We need a level seat for the emergency stop button of a tracked carrier. The button's housing is 68 x 68 mm, with an ear on two opposite sides. Each ear has a hole for an M5 screw; the holes are 84 mm apart, centred on the housing, and the ears' rounded ends are 16 mm wide. Below is a steel post of 25 mm square tube that leans at 40° to the ground. Its top is cut level, so it offers a rim 25 mm wide along the line of the ears and 39 mm the other way, centred under the housing. People hit the button hard: take 200 N on one ear. Nuts must be reachable from below. It stands in the rain. 120 a year.

A flat plate is enough: S235, so that it welds to the post, laser-cut with its holes in one pass. Bare, it would rust in the rain, so it is painted together with the post after welding.

It is 104 x 68 mm. The width matches the housing, and the length carries each ear to its tip, 50 mm from the middle, with 2 mm over. The corners have a 6 mm radius, because hands come here in a hurry.

The two 5.5 mm holes are 84 mm apart. They lie almost 30 mm outside the post, so a nut and spanner fit freely below.

A 200 N blow on one ear acts 29.5 mm beyond the post's wall: 5.9 N m on 68 x 4² / 6 = 181 mm³ is 33 MPa. The 4 mm plate is stiff under the hand, and thick enough to weld without pulling out of flat.

The part in FreeCAD (millimetres):

```python
"""Stop plate."""

import math
import FreeCAD as App
import Part
from FreeCAD import Vector

CLEAR = {3: 3.2, 4: 4.5, 5: 5.5, 6: 6.6, 8: 9, 10: 11}  # clearance holes
RAIL_TOP = 195
RAIL_END = 1150
TUBE = 40
TUBE_Z = RAIL_TOP + TUBE / 2
STOP_LEAN = 40
STOP_X = 100
STOP_Z = 390
STOP_PLATE = (104, 68, 4)
STOP_POST_L = (STOP_Z - STOP_PLATE[2] - TUBE_Z) / math.sin(math.radians(STOP_LEAN))
STOP = ((STOP_X, RAIL_END + STOP_POST_L * math.cos(math.radians(STOP_LEAN))), 84, (68, 68, 53))

length, width, thickness = STOP_PLATE
plate = Part.makeBox(length, width, thickness, Vector(-length / 2, -width / 2, 0))
corners = [e for e in plate.Edges if e.BoundBox.ZLength > thickness / 2]
plate = plate.makeFillet(6, corners)

for x in (-STOP[1] / 2, STOP[1] / 2):
    plate = plate.cut(Part.makeCylinder(CLEAR[5] / 2, thickness + 2, Vector(x, 0, -1)))

result = plate
Part.show(result)
```
